At the rear end of a robot's hollow motor shaft, a small hub has to carry the motor's encoder ring and the bearing that steadies an inner tube. Each robot has three, so 600 a year.

Take the back of the brake as z = 0, rearward positive. The steel shaft's end is 32.05 mm across and runs from z = -8.5, where it has a shoulder of 33.95 mm, to -4. Round it the brake leaves a bore of 42 mm. The tube's bearing is 37 mm outside and 7 mm wide, and should end at z = 3.5. The encoder ring has a 40.05 mm bore with a 0.3 mm chamfer and must stand at z = 1, since that sets its gap to the reader.

The bearing brings up to 300 N sideways. The shaft turns at 2700 rpm. There is no room for screws, and the shaft's front end can be supported during fitting.

With no room for screws, the hub is pressed on, up to the shaft's shoulder. Its 32 mm bore is 0.05 mm smaller than the shaft and grips near its end. I use tempered 42CrMo4, the same family as a steel shaft, so the grip does not change as the motor warms.

The hub is a stepped sleeve, 12 mm long, turned from bar. Behind the press bore it opens to 37.02 mm for the tube's bearing, which is glued in against the floor. Turning both bores together keeps the bearing true to the shaft.

Outside it is 41 mm, half a millimetre clear of the brake all round. From z = 1 it drops to 40 mm. That small step is the stop that sets the encoder ring's position, and the ring is glued on behind it. The step's outer edge has no chamfer and is deburred by 0.05 mm at most, which gives the ring about 0.1 mm to rest on all round. The ring's own chamfer lets its face begin only at 40.65 mm, so even a chamfer of 0.17 mm on the step, which leaves it flat to 40.67 mm, would let the two meet over less than 0.01 mm. The wall round the bearing is 2 mm, and 1.5 mm under the encoder ring, ample for 300 N.

CAD program (OpenSCAD, mm):

```openscad
// Large encoder hub.

$fn = 192;

BEARING_FIT = 0.01;

RING_H = 7;
END_STEP = 1.5;
HUB_GRIP = 5;          // the encoder hub: its length on the rotor,
HUB_WALL = 2;          // its wall round the bearing,
RING_SEAT = [0.5, 1];  // and depth and z of the step for the motor's ring

journal = 35;
tube_bearing = [37, 7];  // outer diameter, width

// The diameter of both: of the thread in front, and of the encoder hub's bore behind.
rotor_end = journal - 2 * END_STEP;

// z from the back of the brake, inside which it is pressed on the rotor's end. It carries the motor's encoder ring and the output tube's bearing.
// The ring stops on the step, whose edge has no chamfer and is deburred by 0.05 at most.
module encoder_hub(edge = 0.3) {
    step = RING_SEAT[0];
    z = RING_SEAT[1];
    bore = rotor_end / 2;
    end = RING_H / 2;
    r = tube_bearing[0] / 2 + HUB_WALL;
    seat = tube_bearing[0] / 2 + BEARING_FIT;
    floor_z = end - tube_bearing[1];
    front = floor_z - HUB_GRIP;

    rotate_extrude()
        polygon([
            [bore, front + edge], [bore + edge, front],
            [r - edge, front], [r, front + edge],
            [r, z], [r - step, z],
            [r - step, end - edge], [r - step - edge, end],
            [seat + edge, end], [seat, end - edge],
            [seat, floor_z],
            [bore + edge, floor_z], [bore, floor_z - edge]
        ]);
}

encoder_hub();
```
